- Main half of a print head: it locates everything and guides the cooling air. A cover closes it from −x.
- Datum: midway between two 8 mm rods at y ±40, z 0; x along the rods, y rear, z up.
- One bushing, 15 × 24, on each rod. The rods' spacing may vary slightly.
- Hot end at y −15: finned sink 22 across from z 1.3; mounting neck 12 across, z 34.3 to 40.3, between 16 mm collars; heater block at 205 °C, y −23 to −7, z −12.9 to −0.9; nozzle tip z −18.4.
- Probe: 12 across, 62 long, y 11, face at z −17.2.
- Two fans, 30 × 30 × 10: one for the sink, one for the fresh print.
- Drive belt: y 24, back at z 7.7. A clamp under the head holds its ends, by two M3 screws at x ±7, y 17.6.
- Cable wrap: 7 across, leaving to the rear at x −4.5, z 53.
- 240 mm between end stops, 200 mm of travel. A frame rod, 8 across at y 24, comes down to z 59 at the end of the overrun, about 15 beyond the height in use; there the head may touch it.
- 6,000 a year.

The hot end, fans and bushings drop in from one side, so the shell holds the pockets and the cover closes them. The probe goes in from below. The head is 34 wide, inside the 40 that the travel allows. The split lies at x −10; only the front wall keeps the full width.

The rear bushing seat is 14.94 and grips. The front one lets its bushing float along y. Printed seats 80 apart can easily be 0.2 out, and a round seat of 15.1 would give only 0.05 each way, so the head might bind. The front seat is therefore drawn out along y by 0.2 each way, to 15.5 wide and still 15.1 high; the float is 0.25 each way. Because the seat is slit below, the head's front can also lift by up to 0.26, against 0.11 with a round seat; only its weight holds it down.

The cover's bore round the end of this bushing, 15.4 across, would stop the float at 0.2. The cover's designer is asked to draw it out along y by 0.2 each way too, to 15.8 wide, and to open it to the front, where only 0.1 of wall would be left.

The front fan blows into a room round the fins. The rear fan's air passes both sides of the probe and leaves by a spout aimed at the nozzle tip. The spout ends 2 mm above the tip, to clear the print.

Its wall stands 3.7 from the heater block, too hot for PLA or PETG; hence ABS. The floor round the sink's foot is nearer still, 2.9 from the block's upper corners. The lip and this floor are the hottest places and need a test.

A screw presses the probe into a vee. The shell is printed on its right side, with the pockets opening upward.

The part in CadQuery (millimetres):

```python
"""Head shell."""

from math import pi, sqrt
import cadquery as cq

ROD_WAY_D = 10
PRESS = 0.06
ROOF_RISE = 0.4  # a bore that is printed lying has a roof at 45 degrees, this much higher than its circle
BUSH_D = 15
BUSH_L = 24
SEAT_PLAY = 0.2  # the front seat is drawn out along y, this far each way, as the seats' spacing may be as much out
M3_PILOT = 2.4
M3_SINK = 6.2
CASE_SCREW_L = 8
CLAMP_SCREW_L = 12
COVER_SCREW_L = CLAMP_SCREW_L
CLAMP_GAP = 1
BELT_PITCH = 2
BELT_BACK = 0.63
BELT_CORD = 0.254
PULLEY_TEETH = 20
PITCH_R = PULLEY_TEETH * BELT_PITCH / (2 * pi)
PULLEY_R = PITCH_R - BELT_CORD
FAN_W = 30
FAN_T = 10
FAN_ROOM = 0.2
CLAMP_SCREW_OUT = 6.4
CLAMP_SCREW_GAP = 14
X_ROD_Y = 40
BELT_Y = 24
X_MOTOR_Z = 1
HEAD_W = 34
HEAD_SPLIT = -10
HEAD_SKIN = 1.8
HEAD_FRONT, HEAD_REAR, HEAD_TOP, HEAD_LOW = ((-51, -3), (-41, 46)), ((50.5, -2), (33, 57)), 46, -9
X_BELT_TOP = X_MOTOR_Z + PULLEY_R + BELT_BACK
HEAD_UNDER = [(46, HEAD_LOW), (34, HEAD_LOW), (30, -4), (30, X_BELT_TOP), (6, X_BELT_TOP), (5, -11), (-3.3, -11),
              (-3.3, 2), (-30.6, 2), (-30.6, -3), (-34, HEAD_LOW), (-46, HEAD_LOW)]
CREST, CREST_X, CREST_EDGE, CREST_TOE, CREST_BLUNT = ((19, 56), (33, 63)), 2, (50, 55), 4, 1.5  # the crest ends in a small flat
LOOM_X, LOOM_D, LOOM_Z = -4.5, 7, 53  # the channel grips the cable wrap
FRONT_FAN_Z, REAR_FAN_Z, GRILLE_R, ROD_SLOT = 29, 31, 14.5, 9
NOZZLE_Y = -15
SINK_TOP = 44
PROBE_Y = 11
PROBE_D = 12
PROBE_SCREW_Z = 39
PROBE_PLAY = 0.4
SINK_ROOM_Y, SINK_ROOM_X, SINK_FLOOR, WIRE_WAY_Y = (-28, -3.3), (-11.7, 12.5), 3.6, (-28, -21)
FAN_WAY_D, FAN_WAY_L, FAN_WAY_FOOT, EXHAUST_Y, EXHAUST_TOP = 28, 4, (-33, 13), -19.4, 28
PLENUM = [(19.8, 40), (26, 40), (33, 17), (19.8, 17)]
DUCT_Y, DUCT_Z, DUCT_WEB = (3.6, 20), (19, 30), 8  # a way on each side of the probe
DUCT_LEG = [(-1.7, 24), (-1.7, -10), (3.6, -10), (3.6, 30)]
SPOUT = [(-3.3, -11), (-3.3, -16.4), (-2.5, -16.4), (2.2, -14.2), (5, -11)]
SPOUT_WAY = [(-1.7, -10), (-1.7, -11), (-3.3, -11.8), (-3.3, -15.2), (1.4, -13), (3.6, -10)]
COVER_SCREWS, COVER_SINK = ((-32.5, 7.5), (0.5, 40), (24, 12.5)), 1.5
SINK_D = 22
SINK_L = 42.7
COLLAR_D, NECK_D, NECK_Z, COLLAR_Z = 16, 12, (33, 39), 30  # groove mount
SINK_Z = SINK_TOP - SINK_L


def across(axis, start, end):
    """A workplane across the axis, from which extrude(end - start) fills the span from start to end."""
    name, at = {"x": ("YZ", (start, 0, 0)), "y": ("XZ", (0, end, 0)), "z": ("XY", (0, 0, start))}[axis]
    return cq.Workplane(name, origin=at)


def prism(axis, outline, start, end):
    """An outline in the other two coordinates, extruded along the axis from start to end."""
    return across(axis, start, end).polyline(outline).close().extrude(end - start)


def block(x, y, z):
    """A box between two values of each coordinate."""
    middle = tuple(sum(span) / 2 for span in (x, y, z))
    return cq.Workplane("XY", origin=middle).box(*(abs(span[1] - span[0]) for span in (x, y, z)))


def barrel(axis, at, d, start, end):
    """A cylinder along the axis through the point at."""
    return across(axis, start, end).moveTo(*at).circle(d / 2).extrude(end - start)


def roof(at, d, start, end):
    """Raises an upright bore toward -x, with sides at 45 degrees."""
    side, top = 0.98 * d / sqrt(8), d / 2 + ROOF_RISE
    half = [(side, 0), (side, side), (2 * side - top, top)]
    return prism("z", [(at[0] - v, at[1] + u) for u, v in both_sides(half)], start, end)


def above(a, b, c):
    """What lies above the plane through three points."""
    a, b, c = cq.Vector(a), cq.Vector(b), cq.Vector(c)
    normal = (b - a).cross(c - a)
    if normal.z < 0:
        normal = normal * -1
    return cq.Workplane(cq.Plane(origin=a, normal=normal)).rect(300, 300).extrude(150)


def about(middle, size):
    return middle - size / 2, middle + size / 2


def both_sides(half):
    """An outline from its half, mirrored in the first coordinate."""
    return half + [(-u, v) for u, v in reversed(half)]


def fan_plane(face, z, way):
    """The plane of the head's slanted front or rear face at a fan's axis; its z points outward."""
    (y0, z0), (y1, z1) = face
    return cq.Plane(
        origin=(0, y0 + (y1 - y0) * (z - z0) / (z1 - z0), z),
        xDir=(1, 0, 0),
        normal=(0, way * (z1 - z0), -way * (y1 - y0)),
    )


FAN_PLANES = [fan_plane(HEAD_FRONT, FRONT_FAN_Z, -1), fan_plane(HEAD_REAR, REAR_FAN_Z, 1)]
HEAD_SIDES = about(0, HEAD_W)
HEAD_INSIDE = about(0, FAN_W + 2 * FAN_ROOM)
NECK = about(SINK_Z + sum(NECK_Z) / 2, NECK_Z[1] - NECK_Z[0] - 0.2)  # the land that stands in the sink's groove
GROOVE_MOUNT = ((COLLAR_D, (SINK_Z + COLLAR_Z, NECK[0])), (NECK_D, NECK), (COLLAR_D, (NECK[1], HEAD_TOP)))
SPOUT_Y = SPOUT[0][0], SPOUT[-1][0]


def head_body():
    """The whole head with what runs through both of its halves."""
    (y0, z0), (y1, z1) = CREST
    rear_y = HEAD_REAR[0][0] + (HEAD_REAR[1][0] - HEAD_REAR[0][0]) * (HEAD_TOP - HEAD_REAR[0][1]) / (HEAD_REAR[1][1] - HEAD_REAR[0][1])
    left, right = HEAD_SIDES
    crest = (
        prism("x", [(CREST_TOE, HEAD_TOP), (CREST_TOE, z0), (y0, z0), (y1, z1), HEAD_REAR[1], (rear_y, HEAD_TOP)], left, right)
        .cut(prism("z", [(left, CREST_TOE), (right, CREST_TOE), (CREST_X, y0), (left, y0)], HEAD_TOP, z1))
        .cut(above((CREST_X, y0, z0), (CREST_X, y1, z1), (left, y1, CREST_EDGE[0])))
        .cut(above((right, CREST_TOE, HEAD_TOP), (CREST_X, y1, z1 - 1), (right, y1, CREST_EDGE[1])))
        .cut(block((-50, 50), (-60, 60), (z1 - CREST_BLUNT, z1 + 10)))
    )
    head = (
        crest
        .union(prism("x", [*HEAD_FRONT, (rear_y, HEAD_TOP), HEAD_REAR[0], *HEAD_UNDER], *HEAD_SIDES))
        .cut(barrel("y", (LOOM_X, LOOM_Z), LOOM_D, y0, HEAD_REAR[0][0]))
        .cut(block(about(LOOM_X, LOOM_D - 2), (y0, HEAD_REAR[0][0]), (LOOM_Z, z1)))
    )
    for plane in FAN_PLANES:  # 30 mm fans behind hexagonal openings
        room = (
            cq.Workplane(plane)
            .workplane(offset=-HEAD_SKIN - FAN_T / 2 - FAN_ROOM)
            .box(FAN_W + 2 * FAN_ROOM, FAN_W + 2 * FAN_ROOM, FAN_T + 2 * FAN_ROOM)
        )
        opening = (
            cq.Workplane(plane)
            .transformed(rotate=(0, 0, 90))
            .polygon(6, 2 * GRILLE_R)
            .extrude(-HEAD_SKIN - 1)
        )
        head = head.cut(room).cut(opening)
    # The slit rear seat grips its bushing and the front one lets it float along y; the rods leave downward once the bushings are slid out
    seat = about(0, BUSH_L + 0.4)
    front_seat = (
        across("x", *seat)
        .moveTo(-X_ROD_Y, 0)
        .slot2D(2 * SEAT_PLAY + BUSH_D + 0.1, BUSH_D + 0.1)
        .extrude(seat[1] - seat[0])
    )
    head = head.cut(front_seat).cut(barrel("x", (X_ROD_Y, 0), BUSH_D - PRESS, *seat))
    for y in (-X_ROD_Y, X_ROD_Y):
        head = (
            head
            .cut(barrel("x", (y, 0), ROD_WAY_D, *HEAD_SIDES))
            .cut(block(HEAD_SIDES, about(y, ROD_SLOT), (HEAD_LOW, 0)))
        )
    # The front fan's whole ring blows into the heat sink's room, whose floor closes round the lowest fin; the air leaves through the cover
    fan_way = (
        cq.Workplane(FAN_PLANES[0])
        .workplane(offset=-HEAD_SKIN - FAN_T - 2 * FAN_ROOM)
        .circle(FAN_WAY_D / 2)
        .extrude(-FAN_WAY_L)
    )
    head = (
        head
        .cut(fan_way)
        .cut(block(SINK_ROOM_X, (FAN_WAY_FOOT[0], SINK_ROOM_Y[0]), (FAN_WAY_FOOT[1], SINK_Z + COLLAR_Z)))
        .cut(block(SINK_ROOM_X, SINK_ROOM_Y, (SINK_FLOOR, SINK_Z + COLLAR_Z)))
        .cut(block((SINK_ROOM_X[0], 0), SINK_ROOM_Y, (0, SINK_FLOOR)))
        .cut(barrel("z", (0, NOZZLE_Y), SINK_D + 1.2, 0, SINK_FLOOR))
        .cut(block((left, 0), (EXHAUST_Y, SINK_ROOM_Y[1]), (0, EXHAUST_TOP)))
    )
    # The rear fan blows past both sides of the probe and down to the spout
    head = head.cut(prism("x", PLENUM, *HEAD_INSIDE))
    for side in (-1, 1):
        head = head.cut(block((side * DUCT_WEB, side * HEAD_INSIDE[1]), DUCT_Y, DUCT_Z))
    head = (
        head
        .cut(prism("x", DUCT_LEG, *HEAD_INSIDE))
        .union(spout(SPOUT, right))
        .cut(spout(SPOUT_WAY, HEAD_INSIDE[1]))
    )
    # Groove mount of the heat sink
    for d, span in GROOVE_MOUNT:
        head = head.cut(barrel("z", (0, NOZZLE_Y), d + 0.2, *span))
    # Ways for the leads of heater, thermistor and fans
    return (
        head
        .cut(block((HEAD_INSIDE[0], HEAD_SPLIT), WIRE_WAY_Y, (0, HEAD_TOP)))
        .cut(block((HEAD_INSIDE[0], HEAD_SPLIT), (-34, WIRE_WAY_Y[0]), (20, 39)))
        .cut(block((HEAD_SPLIT - 3, HEAD_SPLIT), (y0, 25), (38, z1)))
    )


def spout(outline, half):
    """A spout, or the way in it, that narrows downward at 45 degrees on both sides."""
    top, low = outline[0][1], min(z for _, z in outline)
    sides = both_sides([(half, top), (half - top + low, low)])
    return prism("x", outline, -half, half).intersect(prism("y", sides, *SPOUT_Y))


def cover_outline():
    """The side of the head that is the cover: all but the front wall, which the shell keeps to its full width."""
    (y0, z0), (y1, z1) = HEAD_FRONT
    shift, slope = HEAD_SKIN + FAN_ROOM, (y1 - y0) / (z1 - z0)
    return [(y0 + shift + slope * (z - z0), z) for z in (-20, 70)] + [(60, 70), (60, -20)]


shell = head_body().cut(prism("x", cover_outline(), HEAD_SIDES[0], HEAD_SPLIT))
for d, span in GROOVE_MOUNT:
    shell = shell.cut(block((HEAD_SPLIT, 0), about(NOZZLE_Y, d + 0.2), span))
way = (PROBE_PLAY / sqrt(2), PROBE_Y), PROBE_D + PROBE_PLAY, -20, HEAD_TOP
seat = PROBE_D / 2 + CASE_SCREW_L - CLAMP_GAP
shell = (
    shell
    .cut(barrel("z", *way))
    .cut(roof(*way))  # the screw presses the probe into this vee
    .cut(barrel("x", (PROBE_Y, PROBE_SCREW_Z), M3_PILOT, 0, seat))
    .cut(barrel("x", (PROBE_Y, PROBE_SCREW_Z), M3_SINK, seat, HEAD_SIDES[1]))
)
for at in COVER_SCREWS:
    shell = shell.cut(barrel("x", at, M3_PILOT, HEAD_SPLIT, HEAD_SIDES[0] + COVER_SINK + COVER_SCREW_L + 1))
for x in about(0, CLAMP_SCREW_GAP):
    shell = shell.cut(barrel("z", (x, BELT_Y - CLAMP_SCREW_OUT), M3_PILOT, X_BELT_TOP, X_BELT_TOP + CLAMP_SCREW_L - 4))

result = shell
```
